Four of these hold a servo motor's aluminium case together from the rear, 200,000 a year in all. Take the seat under the head as zero. The bolt passes 8 mm of rear shield through a 4.5 hole, then 90.3 mm of housing through a 5 mm hole. From 98.3 it enters the front shield, which is die-cast aluminium: M4, 7.8 mm of full thread, hole 8.9 deep. The head lies in a pocket 7.5 wide, under a cover that leaves 4.5 of height, and it is turned from straight behind. Each bolt clamps with 2.5 kN when cold. In service the case reaches 85 °C and grows more than steel does. The heads see damp air.

The heat sets the strength. Over 65 K the aluminium outgrows the bolt by 0.075 mm, which adds about 1.9 kN to the 2.5. On the thread's 8.8 mm² that makes 500 MPa, so I ask for class 8.8, which yields at 640: boron steel 23MnB4, headed, thread rolled, hardened and blackened.

No standard M4 is this long, so it is made to size at 105. It enters the thread by 6.7 mm, 1.7 diameters, enough for cast aluminium, and stops 1.1 short of the thread's end. Only the last 14 mm is rolled. The head is the usual cylinder, 7 across and 4 high, with a 3 mm hexagon socket. It fits the pocket, and a key reaches it from behind where no spanner would.

The model, in build123d:

```python
"""Tie bolt."""

from build123d import *

TIE_L = 105
CAP_HEADS = {3: (5.5, 2.5), 4: (7, 3)}  # ISO 4762: head and key
UP = (Align.CENTER, Align.CENTER, Align.MIN)
DOWN = (Align.CENTER, Align.CENTER, Align.MAX)
d = 4
length = TIE_L

head, key = CAP_HEADS[d]
with BuildPart() as screw:
    Cylinder(head / 2, d, align=UP)
    chamfer(screw.edges().sort_by(Axis.Z)[-1], d / 10)
    Cylinder(d / 2, length, align=DOWN)
    chamfer(screw.edges().sort_by(Axis.Z)[0], d * 0.12)
    with BuildSketch(Plane.XY.offset(d)):
        RegularPolygon(key / 2, 6, major_radius=False)
    extrude(amount=-0.55 * d, mode=Mode.SUBTRACT)

result = screw.part
```
